A machining centre's tool changer hangs on a bracket at the left side of the column. The gap between bracket and column sets how far the changer stands from the spindle, and this part fills it.

Datum: the lower front mounting screw; distances back and up.
- Nominal gap 2 mm. A fitter measures the true gap on each machine and picks the thickness to suit.
- Six M16 screws: 0, 180 and 360 mm back, at heights 0 and 170 mm.
- Two 16 mm dowels, at 90 back, 0 up and at 270 back, 170 up. They stand 30 mm out of the column before the bracket comes.
- The column bears on two machined pads, 435 x 64 mm, centred in height on the two rows of screws and starting 35 mm in front of the datum. The bracket's face covers both.
- The bracket slides 3 mm forward or back on the dowels during alignment.
- Coolant mist. 40 a year.

Only the thickness of this part does any work, so it is a flat plate: S235 sheet, laser-cut and zinc plated against the coolant mist. Another thickness needs only another sheet and the same cutting path.

It is one plate of 435 x 234 mm that bridges the 106 mm between the column's pads. Two loose strips could be mixed up in thickness, and the bracket would then tilt.

All eight holes are 17.5 mm. Round the 16 mm dowels that leaves 0.75 mm on every side, so the shim locates nothing and cannot disturb the alignment. It does hang on the dowels by itself while the heavy changer is brought up. The bracket slides over it, and the shim stays on the column.

The part in OpenSCAD (millimetres):

```openscad
// Changer shim. x runs into the column, y back, z up.
// The lower front mounting screw is at y = 80, z = -40; the face of the column's pads is at x = -4.

$fn = 96;

CLEARANCE_16 = 17.5;
CORE_R = 20;
LOW_PAD = 4;
CHANGER_SHIM_T = 2;

MOUNT_SPOTS = [for (y = [80, 260, 440], z = [-40, 130]) [y, z]];
MOUNT_PINS = [[170, -40], [350, 130]];

// A rectangle from corner a to corner b, its corners rounded by r.
module oblong(a, b, r) {
    translate(a + [r, r])
        offset(r = r)
            square(b - a - 2 * [r, r]);
}

module shim() {
    translate([-LOW_PAD - CHANGER_SHIM_T, 0, 0])
        rotate([90, 0, 90])
            linear_extrude(height = CHANGER_SHIM_T)
                difference() {
                    oblong([45, -72], [480, 162], CORE_R);
                    for (p = concat(MOUNT_SPOTS, MOUNT_PINS))
                        translate(p)
                            circle(d = CLEARANCE_16);
                }
}

shim();
```
